Grit from polishing must not get past a robot's tool flange, and this fixed ring around the flange holds its 60 x 75 x 8 mm shaft seal. Heights count from the wrist's end face: a ring below ends at 18 mm, is 106 mm across and has six M3 threads, 10 mm deep, on an 84 mm circle; the turning flange has a 60 mm seal track up to 32 mm, then steps out to 63 mm and runs on to its tool face at 40 mm, which must stand at least 5 mm free. That face has a 6 mm pin hole, 25 mm off the axis, which at the flange's zero lies in line with one of the M3 threads; a gauge with two pins, 6 and 4 mm, holds it there against this ring. The flange turns at 60 rpm, the ring takes only knocks, and a year's need is 300.

The seal must run true to the flange, so the register and the seal's seat are turned in one chucking, from 6061 tube. The ring laps 4 mm over the 106 mm ring below and is 114 mm across.

The seal goes in from behind, through a 20° cone into a 75 mm bore, up to a shoulder at 29 mm. In front of it a 2.5 mm lip reaches in to 61 mm, under the flange's step, and a 64 mm recess surrounds the flange itself. With 0.5 mm gaps throughout, grit has to turn two corners before it meets the seal.

The front face lies at 33.5 mm and leaves 6.5 mm of the flange free for tools. Six screw heads sink to 27 mm. A 4 mm hole in the face takes a gauge pin for zeroing, and the outer edges are chamfered by 1.2 mm against knocks.

The model, in FreeCAD:

```python
"""End ring."""

import math
import FreeCAD as App
import Part
from FreeCAD import Vector

LEAD_IN = 0.5
RING_LEAD_L, RING_LEAD_SLANT = 2, 20  # the cone that leads the shaft seal into its bore
RING_LEAD_W = RING_LEAD_L * math.tan(math.radians(RING_LEAD_SLANT))
SEAL_RING_R, SEAL_RING_L, END_RING_R, END_RING_L, END_RING_LAP = 53, 18, 57, 15.5, 4


def polar(r, angle):
    return r * math.cos(math.radians(angle)), r * math.sin(math.radians(angle))


def ring(r, count):
    return [polar(r, 360 * k / count) for k in range(count)]


def turned(profile):
    """A solid of revolution from its half section (r, z)."""
    points = [Vector(r, 0, z) for r, z in profile]
    face = Part.Face(Part.makePolygon(points + points[:1]))
    return face.revolve(Vector(0, 0, 0), Vector(0, 0, 1), 360)


CLEARANCE = {3: 3.4, 4: 4.5, 5: 5.5, 6: 6.6, 8: 9}


def drill(z, spots, d, depth):
    """Plain holes that go down from z."""
    return [Part.makeCylinder(d / 2, depth, Vector(x, y, z - depth)) for x, y in spots]


def bore(z, spots, d, depth):
    """Holes with a lead-in."""
    r = d / 2
    section = [(0, 0), (r + LEAD_IN, 0), (r, -LEAD_IN), (r, -depth), (0, -depth)]
    return [turned(section).translated(Vector(x, y, z)) for x, y in spots]


WAVE_20_CIRCLE = 84
ZERO_D, ZERO_DEPTH = 4, 4  # each axis has a reamed hole on either side of its joint; a gauge with two pins goes in at its zero


def broken(section, *corners_at, size=LEAD_IN):
    """The section with chamfers at those of its corners."""
    out = []
    for k, p in enumerate(section):
        if k not in corners_at:
            out.append(p)
            continue
        for q in (section[k - 1], section[(k + 1) % len(section)]):
            dx, dz = q[0] - p[0], q[1] - p[1]
            length = math.hypot(dx, dz)
            out.append((p[0] + dx / length * size, p[1] + dz / length * size))
    return out


def ring_lead(r, z):
    """The mouth of a bore that the shaft seal enters from below."""
    return [(r, z + RING_LEAD_L), (r + RING_LEAD_W, z)]


FLANGE_SEAL = (60, 75, 8)
END_RING_SEAT = 27
SCREW_SPOTS = ring(WAVE_20_CIRCLE / 2, 6)
END_RING_FACE = SEAL_RING_L + END_RING_L
FLANGE_D = 63
FLANGE_SEAL_AT, FLANGE_STEP, LABYRINTH = 29, 32, 0.5  # the seal's back; a lip of the end ring reaches under the flange's step, so that grit turns two corners before it meets the dust lip
TRACK_R = FLANGE_SEAL[0] / 2
END_RING_SECTION = broken(broken([
    (SEAL_RING_R, SEAL_RING_L - END_RING_LAP), (END_RING_R, SEAL_RING_L - END_RING_LAP), (END_RING_R, END_RING_FACE), (FLANGE_D / 2 + LABYRINTH, END_RING_FACE),
    (FLANGE_D / 2 + LABYRINTH, FLANGE_STEP - LABYRINTH), (TRACK_R + LABYRINTH, FLANGE_STEP - LABYRINTH), (TRACK_R + LABYRINTH, FLANGE_SEAL_AT),
    (FLANGE_SEAL[1] / 2, FLANGE_SEAL_AT), *ring_lead(FLANGE_SEAL[1] / 2, SEAL_RING_L), (SEAL_RING_R, SEAL_RING_L),
], 0, 3), 2, 3, size=1.2)

holes = bore(END_RING_FACE, SCREW_SPOTS, 6, END_RING_FACE - END_RING_SEAT)
holes += bore(END_RING_FACE, [(END_RING_R - 6, 0)], ZERO_D, ZERO_DEPTH)  # its mate is the flange's pin hole
screw_holes = drill(END_RING_SEAT, SCREW_SPOTS, CLEARANCE[3], END_RING_SEAT - SEAL_RING_L)

result = turned(END_RING_SECTION).cut(holes).cut(screw_holes).removeSplitter()
Part.show(result)
```
